Wanted: the lower shell of a plug-in power module, 73.5 x 40 x 185 mm. Datum: middle, front, underside (x, y, z).

- Bay: 74.4 wide. Side ledges, 4.5 deep, start 41 behind its mouth; the module may arrive 3 low.
- Bay key on the left, 2.4 deep, at y 168 to 176, z 12 once home; it must stop an upside-down module.
- Bay stops meet the side walls' rear ends at z 29.5 to 36.5.
- Fan: x -34.3 to 5.7, to y 29.2, full height.
- Board standoffs, 4.2 thick: (±30, 35), (±28, 179), (30, 81); earth, (30, 23).
- Latch, right wall: 2 mm rivets at y 45 and 57, z 20; teeth 0.8 thick pass at y 6.8 to 15, z 14.1 and 25.9.
- Earth springs, both walls: rivets at y 172, z 20; noses 5 high, y 155.5 to 162.5.
- M3 screws, walls: y 13, z 7.5 and 32.5 (panel); y 35 and 178, z 33.5 (lid). Floor: (13, 7.5).
- 60,000 a year.

Nearly everything in the module fastens to this piece, so I make it one U-channel of 0.8 galvanised steel, pierced and folded in a progressive die. The floor is cut away under the fan, which needs the full 40 mm.

With 0.45 of play a side, no screw or rivet may stand proud of the walls. The screws have 120 degree heads, whose 5.2 mm countersinks go only 0.58 deep and so fit in the sheet. The rivets are countersunk too.

For a module that arrives low, the lower corner on each side slopes up to z 3 over its last 11 mm and climbs onto the ledge. The floor beside it is cut back to x ±32.1. The ledges reach in to 32.7, so the floor's rear edge clears them even with the module against one wall.

The key's slot is open to the rear and only in the left wall. Upside down, the plain right wall meets the key at y 168 and stops the module 17 mm short.

The model, in CadQuery:

```python
"""Base."""

import cadquery as cq

T = 0.8  # galvanised sheet, bent at an inside radius of one thickness
BEND = 2 * T  # what a bend takes from an outside face
SINK_HOLE, SINK_D, SINK_CONE = 3.2, 5.2, 120  # countersink of the flush screws
RIVET_HOLE = 2.1
RIVET_HEAD = 3.2
CAGE_W = 76
CAGE_IN = CAGE_W / 2 - T
LEDGE_W = 4.5
BAY_KEY_YS, BAY_KEY_Z = (168, 176), 12  # a tab of the left wall, which stops a module that is upside down 17 short
MOD_W, MOD_H, MOD_D = 73.5, 40, 185
SHELL_H = MOD_H - 0.3  # only the fan takes the whole height
MOD_IN, MID = MOD_W / 2 - T, MOD_H / 2
FAN_ROOM_X, FAN_ROOM_Y = 6.1, 29.8
FOOT_SCREW = (13, 7.5)
PANEL_SCREWS = [(13, MID - 12.5), (13, MID + 12.5)]  # y, z
COVER_SCREWS = [(35, 33.5), (178, 33.5)]
SKID_X, SKID_YS, SKID_H = CAGE_IN - LEDGE_W - 0.6, (174, 181), 3  # the base's rear corners rise at 20 degrees, and climb onto the ledges
LATCH_T = 0.8
LATCH_RIVET_YS = (45, 57)
TOOTH_YS = (6.8, 15)
TOOTH_Z = 6.3
TOOTH_SLOT = 2.4
SPRING_Y = 172
SPRING_W = 5
SPRING_ARM = 13
SPRING_NOSE = 3.5
STANDOFF_D = 4.2
CORNER_SCREWS, MIDDLE_SCREW = [(-30, 35), (30, 35), (-28, 179), (28, 179)], (30, 81)
BOARD_SCREWS = [*CORNER_SCREWS, MIDDLE_SCREW]
EARTH_STUD = (30, 23)


def window(u0, u1, v0, v1, r=0.4):
    """A rounded rectangle between two pairs of edges."""
    return (
        cq.Sketch()
        .push([((u0 + u1) / 2, (v0 + v1) / 2)])
        .rect(abs(u1 - u0), abs(v1 - v0))
        .reset()
        .vertices()
        .fillet(r)
    )


def countersinks(body, seat, places, hole=SINK_HOLE, d=SINK_D, cone=SINK_CONE):
    """Countersunk holes at places on the seat, a workplane that faces outward."""
    return body.copyWorkplane(seat).pushPoints(places).cskHole(hole, d, cone, depth=T)


TOOTH_ZS = [MID + side * (TOOTH_Z - LATCH_T / 2) for side in (-1, 1)]

base = (
    cq.Workplane("XY")
    .box(MOD_W, MOD_D, SHELL_H - T, centered=(True, False, False))
    .edges("|Y and <Z")
    .fillet(BEND)
)
inside = (
    cq.Workplane("XY", origin=(0, 0, T))
    .box(2 * MOD_IN, MOD_D, SHELL_H, centered=(True, False, False))
    .edges("|Y and <Z")
    .fillet(T)
)
base = base.cut(inside)

# room for the fan
base = base.cut(
    cq.Workplane("XY").placeSketch(window(-MOD_W, FAN_ROOM_X, -1, FAN_ROOM_Y)).extrude(BEND + T)
)
base = base.cut(
    cq.Workplane("XY").pushPoints([*BOARD_SCREWS, EARTH_STUD]).circle(STANDOFF_D / 2).extrude(T)
)
for z in TOOTH_ZS:
    slot = window(TOOTH_YS[0] - 1, TOOTH_YS[1] + 1, z - TOOTH_SLOT / 2, z + TOOTH_SLOT / 2)
    base = base.cut(cq.Workplane("YZ", origin=(MOD_IN, 0, 0)).placeSketch(slot).extrude(T))

# the earth springs' noses
noses = window(
    SPRING_Y - SPRING_ARM - SPRING_NOSE - 1,
    SPRING_Y - SPRING_ARM + SPRING_NOSE + 1.5,
    MID - SPRING_W / 2 - 0.3,
    MID + SPRING_W / 2 + 0.3,
)
base = base.cut(cq.Workplane("YZ").placeSketch(noses).extrude(MOD_W, both=True))

# the slot for the bay's key
key_slot = window(BAY_KEY_YS[0] - 1.5, MOD_D + 1, BAY_KEY_Z - 1.5, BAY_KEY_Z + 2)
base = base.cut(cq.Workplane("YZ").placeSketch(key_slot).extrude(-MOD_W))

for side in (-1, 1):  # the skids run down the wall and on round the bend
    bend_x = side * (MOD_W / 2 - BEND)
    floor_cut = (
        cq.Workplane("XY")
        .moveTo((side * SKID_X + bend_x) / 2, (SKID_YS[0] + MOD_D + 1) / 2)
        .rect(abs(bend_x) - SKID_X, MOD_D + 1 - SKID_YS[0])
        .extrude(BEND)
    )
    wall_cut = (
        cq.Workplane("YZ", origin=(bend_x, 0, 0))
        .polyline([(SKID_YS[1], 0), (MOD_D, 0), (MOD_D, SKID_H), (SKID_YS[1], BEND)])
        .close()
        .extrude(side * 2 * BEND)
    )
    bend_cut = (
        cq.Workplane("XZ", origin=(bend_x, SKID_YS[0], BEND))
        .moveTo(-side, -1)
        .rect(2, 2)
        .twistExtrude(-(SKID_YS[1] - SKID_YS[0]), -side * 90)
    )
    base = base.cut(floor_cut).cut(wall_cut).cut(bend_cut)

right_wall = cq.Workplane("YZ", origin=(MOD_W / 2, 0, 0))
left_wall = cq.Workplane("ZY", origin=(-MOD_W / 2, 0, 0))  # draws in z, y
underside = cq.Workplane("YX")  # draws in y, x

wall_screws = PANEL_SCREWS + COVER_SCREWS
base = countersinks(base, right_wall, wall_screws)
base = countersinks(base, left_wall, [(z, y) for y, z in wall_screws])
base = countersinks(base, underside, [(FOOT_SCREW[1], FOOT_SCREW[0])])

right_rivets = [(y, MID) for y in (*LATCH_RIVET_YS, SPRING_Y)]
base = countersinks(base, right_wall, right_rivets, RIVET_HOLE, RIVET_HEAD, 90)
base = countersinks(base, left_wall, [(MID, SPRING_Y)], RIVET_HOLE, RIVET_HEAD, 90)

result = base
```
